Your part holds the rear bearing of a motor shaft and carries the circuit boards behind it. z runs rearward from the joint's front datum; 0° is the cable side. The housing offers a 53 mm bore from a shoulder at z 35, with radial holes for M2.5 at z 37.5: at 30°, 120°, 210° and 300°, plus one at 0° for the cable block's screw. The bearing, 12 x 21 x 5 mm, stands at z 33.5 to 38.5 and takes 52 N of thrust both ways at 4,040 rpm. A circlip behind it sweeps 17.7 mm across. Coils ahead end at z 34 and leave 33 mm free inside. The first board, 1 mm thick, lies at z 40; four M2.5 studs, 5 mm long, come through it on a 44 mm circle from 45°. The motor's plug, 14.4 mm wide, must pass at 180°, outside a radius of 20.5 mm. The shaft may stand only hundredths of a millimetre off the axis. 500 a year.

Bearing seat and rim decide how true the shaft runs, so both are turned in one chucking from 6061 bar. The rim is 52.99 mm, h6, and the seat 21.02 mm, H6, which leaves a film for bonding.

The plate fills z 35 to 40. The bearing starts earlier, so a 27 mm boss reaches forward to z 33.5, inside the coils. Rearward thrust goes into a lip with a 19 mm bore, which also clears the circlip. Forward thrust hangs on the bond: 52 N over π x 21 x 5 = 330 mm² is 0.16 MPa.

The studs reach 4 mm into the plate's 5 mm, past the board. The radial threads, also M2.5, run in from the rim, 5 mm deep and 5.5 mm at 0°. A 17 mm wide notch lets the plug through with 1.3 mm on each side. The back has a shallow relief, 0.5 mm deep.

The model, in CadQuery:

```python
"""Bearing plate."""

import math
import cadquery as cq

LEAD = 0.3
SMALL = 0.2
REAR_PLAY = 0.01
CORE_M25 = 2.05
BAY_D = 53
REAR_BEARING, REAR_BEARING_Z = (12, 21, 5), 33.5
REAR_SEAT = REAR_BEARING[1] + 0.02
CLIP_Z = REAR_BEARING_Z + REAR_BEARING[2]
PLATE_FRONT, PLATE_BACK, BOSS_D, LIP_BORE, RELIEF_D, RELIEF_DEPTH = 35, 40, 27, 19, 38, 0.5
PLATE_SCREW_Z = (PLATE_FRONT + PLATE_BACK) / 2
PLATE_SCREW_ANGLE = 30
PLATE_TAP = 5
PLATE_DRILL = 6.5
NOTCH_W, NOTCH_X, CORNER_R = 17, -20.5, 2.5  # way for the motor's plug, 14.4 wide, through plate and boards
POST_PCD = 44
POST_ANGLE = 45
FOOT_TAP = 5.5
PLATE_SECTION = [
    (REAR_SEAT, REAR_BEARING_Z, LEAD), (BOSS_D, REAR_BEARING_Z, LEAD), (BOSS_D, PLATE_FRONT), (BAY_D - REAR_PLAY, PLATE_FRONT, LEAD),
    (BAY_D - REAR_PLAY, PLATE_BACK, LEAD), (RELIEF_D + 2 * RELIEF_DEPTH, PLATE_BACK), (RELIEF_D, PLATE_BACK - RELIEF_DEPTH),
    (LIP_BORE, PLATE_BACK - RELIEF_DEPTH, SMALL), (LIP_BORE, CLIP_Z), (REAR_SEAT, CLIP_Z)]


def chamfered(section):
    """The corners of a half section as radius and z, a list for each, with its chamfer worked out."""
    points = [cq.Vector(corner[0] / 2, corner[1], 0) for corner in section]
    out = []
    for k, (corner, here) in enumerate(zip(section, points)):
        ways = [(points[(k + step) % len(points)] - here).normalized() * corner[2] for step in (-1, 1)] if len(corner) > 2 else [cq.Vector()]
        out.append([((here + way).x, (here + way).y) for way in ways])
    return out


PLATE_SCREW_ANGLES = [PLATE_SCREW_ANGLE + 90 * k for k in range(4)]


def radial(angle, radius):
    """The place of a plate screw, its z pointing outward."""
    x, y = math.cos(math.radians(angle)), math.sin(math.radians(angle))
    return cq.Workplane(cq.Plane(origin=(radius * x, radius * y, PLATE_SCREW_Z), xDir=(0, 0, -1), normal=(x, y, 0)))


wire_notch = (
    cq.Workplane("XY", origin=(NOTCH_X - NOTCH_W / 2, 0, PLATE_FRONT))
    .rect(NOTCH_W, NOTCH_W)
    .extrude(PLATE_BACK - PLATE_FRONT)
    .edges("|Z")
    .fillet(CORNER_R)
)

posts = (
    cq.Workplane("XY", origin=(0, 0, PLATE_FRONT))
    .polarArray(POST_PCD / 2, POST_ANGLE, 360, 4)
    .circle(2.5 / 2)
    .extrude(PLATE_BACK - PLATE_FRONT)
)

plate = (
    cq.Workplane("XZ")
    .polyline([point for corner in chamfered(PLATE_SECTION) for point in corner])
    .close()
    .revolve(360, (0, 0, 0), (0, 1, 0))
    .cut(wire_notch)
    .cut(posts)
)

for angle in PLATE_SCREW_ANGLES:
    plate = (
        plate.copyWorkplane(radial(angle, BAY_D / 2))
        .pushPoints([(0, 0)])
        .cboreHole(CORE_M25, 2.5, PLATE_TAP, PLATE_DRILL)
    )

plate = (
    plate.copyWorkplane(radial(0, BAY_D / 2))
    .pushPoints([(0, 0)])
    .cboreHole(CORE_M25, 2.5, FOOT_TAP, FOOT_TAP + PLATE_DRILL - PLATE_TAP)
)

result = plate
```
